To spin a toy robot's torso, this gear takes drive from a lying axle to an upright shaft at half the axle's speed, about 108 rpm, in grease, with at most 10 mN·m. The axle carries a 12-tooth acetal pinion of module 0.6 and 20° pressure angle, which spans 6.0 to 9.9 mm from the upright shaft's axis; a larger wheel begins there. Heights are from the axle's centre: the 2.5 mm knurled shaft ends at 4.4 mm, the axle below is 3.6 mm thick, and the gearbox roof, which must stop the shaft from rising, lies at 15.35 mm. 100,000 are needed a year.

Half speed from 12 teeth asks for 24. Moulded PA6 runs well against the acetal pinion, and the teeth face down along the mould's line.

The teeth lie between radii of 7.1 and 8.4 mm, well within the pinion's length. The face is kept to 1.3 mm because a crown tooth changes along its length: its pressure angle grows from about 18° at the inner end to 36° at the outer, and a wider face would come to a point. At 10 mN·m the tooth force is only 10 / 7.75 = 1.3 N.

The rim is 17.4 mm across and clears the neighbouring wheel by 1.2 mm. The bore is blind and 0.08 mm under the shaft's size. Pressing stops when the shaft meets the floor of the bore, which sets the mesh without a gauge. The 5 mm hub rises to 0.25 mm below the roof, so it gives a long grip and also stops the shaft from lifting.

CAD program (FreeCAD, mm):

```python
"""Crown gear. The roots of its teeth lie on z = 0, 4.38 mm above the axle's centre, and the teeth point down."""

import math
import FreeCAD as App
import Part
from FreeCAD import Vector


def both(half):
    """An outline from its half at +x."""
    return [*half, *((-x, *rest) for x, *rest in reversed(half) if x)]


light_wall = 1.05
grip = 0.08
lead = 0.3  # lead-in chamfers
axle_height = 22
module, pressure_angle, shift, backlash = 0.6, 20, 0.4, 0.12
take_off_teeth, crown_teeth = 12, 24
ledge_y = 38.4
crown_inner_r, crown_outer_r, crown_hub_d = 7.1, 8.4, 5
crown_root = axle_height + module * (take_off_teeth / 2 + 1.3)
waist_d = 2.5


def upright(profile):
    """A body of revolution about z from its outline (radius, z)."""
    points = [Vector(r, 0, z) for r, z in profile]
    face = Part.Face(Part.makePolygon(points + points[:1]))
    return face.revolve(Vector(0, 0, 0), Vector(0, 0, 1), 360)


def tooth_half_angle(teeth, moved, r):
    """Half the angle that an involute tooth takes up at radius r. Without profile shift, the tooth is thinned by half the backlash."""
    alpha = math.radians(pressure_angle)
    pitch_r = module * teeth / 2
    local = math.acos(min(pitch_r * math.cos(alpha) / r, 1))
    thickness = module * (math.pi / 2 + 2 * moved * math.tan(alpha)) - backlash * (1 - moved / shift) / 2
    return math.degrees(thickness / (2 * pitch_r) + math.tan(alpha) - alpha - math.tan(local) + local)


def blind_bore(d, mouth, floor):
    """A bore with a lead-in at its mouth and a closed floor."""
    r, c = d / 2, math.copysign(lead, floor - mouth)
    return upright([(0, mouth), (r + lead - 0.1, mouth), (r, mouth + c), (r, floor), (0, floor)])


def crown_section(r):
    """A crown tooth at radius r: the rack that the take-off pinion would roll on there."""
    rolling = r * take_off_teeth / crown_teeth
    lean = math.tan(math.acos(module * take_off_teeth / 2 * math.cos(math.radians(pressure_angle)) / rolling))
    half = math.pi * r / crown_teeth - rolling * math.radians(tooth_half_angle(take_off_teeth, 0, rolling)) - backlash
    level = axle_height + rolling - crown_root
    tip = max(-2.1 * module, level - (half - 0.13) / lean)
    corners = both([(half + (tip - level) * lean, tip), (half + (0.1 - level) * lean, 0.1)])
    points = [Vector(r, y, z) for y, z in corners]
    return Part.makePolygon(points + points[:1])


top = ledge_y - light_wall - 0.25 - crown_root
tooth = Part.makeLoft([crown_section(crown_inner_r), crown_section(crown_outer_r)], True, True)

gear = upright([
    (0, -1.2), (crown_hub_d / 2 - 0.2, -1.2), (crown_hub_d / 2, 0), (crown_outer_r + 0.3, 0), (crown_outer_r + 0.3, 1.4),
    (crown_hub_d / 2 + 0.2, 1.4), (crown_hub_d / 2, top), (0, top),
])
hub_foot = [
    e for e in gear.Edges
    if isinstance(e.Curve, Part.Circle)
    and abs(e.Curve.Center.z - 1.4) < 1e-4
    and abs(e.Curve.Radius - (crown_hub_d / 2 + 0.2)) < 1e-4
]
gear = gear.makeFillet(0.6, hub_foot)

teeth = [tooth.rotated(Vector(0, 0, 0), Vector(0, 0, 1), i * 360 / crown_teeth) for i in range(crown_teeth)]
gear = gear.fuse(teeth).removeSplitter()
gear = gear.cut(blind_bore(waist_d - grip, top, 0))

result = gear
Part.show(result)
```
